A belt on the outside of a flail head drives its rotor, right beside a crawler track. It needs a cover that comes off for belt changes.

Positions in mm: (behind, above) the rotor's axis, and outward from the head's side plate.
- Belt round the rotor pulley: radius 61.6 at (0, 0).
- Belt round the driving pulley: radius 52.6 at (272, 74).
- Tensioner case: radius 28 at (85, −61).
- Pulleys and bolt heads reach 46 outward.
- Posts with M6 threads end 48 outward, at (−78, 0), (93, 52) and (204, 60).
- With the head low and the track rocked, the track comes up to a circle of radius 133 about (448, −16).
- A back sheet behind the driving pulley reaches 7.5 outward, and 20 at two rims, each 1.5 thick on the inner side of its line: (60, 98) to (270, 144.5) and (150, −86.5) to (288, 10). Do not touch it.

Stones and brush strike it. Quantity: 300 yearly.

The tight spot is the rear end, where the cover has to pass between belt and track. There its rim runs about 4 mm outside the belt and 6 mm short of the track's nearest sweep. A thin wall helps, so it is 1.5 mm DC01, laser-cut, folded and coated.

The cover is a pan with nine straight edges, and a 41 mm rim is folded from each. The many edges let the outline follow both pulleys and the tensioner case, which it clears by 5 mm, and the rims stiffen the thin face. They stop a little short of each corner, so that neighbouring folds do not collide.

The face rests on the three posts, so its inside is 48 mm from the side plate, 2 mm outside the bolt heads. The rim ends at 8.5 mm, 1 mm clear of the back sheet, and passes just over 1 mm inside that sheet's own rims. Three 6.6 mm holes take the screws, and the belt is open once they are out.

CAD program (OpenSCAD, mm):

```openscad
// Belt guard. x runs behind the rotor's axis and y below it; z points outward, from the face's outside, 49.5 mm off the side plate.

$fn = 96;
eps = 0.01;

CLEAR_M6 = 6.6;  // ISO 273 clearance hole

COVER_T = 1.5;
BELT_GUARD = [[-95, -30], [-95, 35], [-35, 74], [272, 142], [330, 108], [330, 58], [315, 33], [123, -102], [-40, -78]];  // cut back for the rocking track
BELT_GUARD_H = 41;
BELT_GUARD_POSTS = [[-78, 0], [93, 52]];
GUARD_BACK_POST = [204, 60];

function flip(points) = [for (p = points) [p.x, -p.y]];

// Holes through the sheet at z = 0.
module pierce(diameter, points, reach = 6) {
    for (p = points)
        translate([p.x, p.y, -reach])
            cylinder(d = diameter, h = 2 * reach);
}

// Section of a rim and its bend: x points inward from the outer face, y up.
module rim_section(height, t, radius) {
    depth = radius + t;
    step = 360 / $fn;
    polygon([
        [0, -height],
        for (a = [180 : -step : 90]) [depth + depth * cos(a), -depth + depth * sin(a)],
        [depth + eps, 0],
        [depth + eps, -t],
        for (a = [90 : step : 180]) [depth + radius * cos(a), -depth + radius * sin(a)],
        [t, -height]
    ]);
}

// Folds a flange down along the edge from a to b, its ends set back from the corners.
module flange(a, b, height, t, radius) {
    gap = 2.2 * t;
    translate([a.x, a.y, 0])
        rotate(atan2(b.y - a.y, b.x - a.x))
            translate([gap, 0, 0])
                rotate([90, 0, 90])
                    linear_extrude(norm(b - a) - 2 * gap)
                        rim_section(height, t, radius);
}

// A flat on z = 0 with a rim folded down from every edge; the points run counterclockwise.
module pan(points, height, t) {
    translate([0, 0, -t])
        linear_extrude(t)
            offset(delta = -2 * t)
                polygon(points);
    for (k = [0 : len(points) - 1])
        flange(points[k], points[(k + 1) % len(points)], height, t, t);
}

difference() {
    pan(flip(BELT_GUARD), BELT_GUARD_H, COVER_T);
    pierce(CLEAR_M6, flip([each BELT_GUARD_POSTS, GUARD_BACK_POST]));
}
```
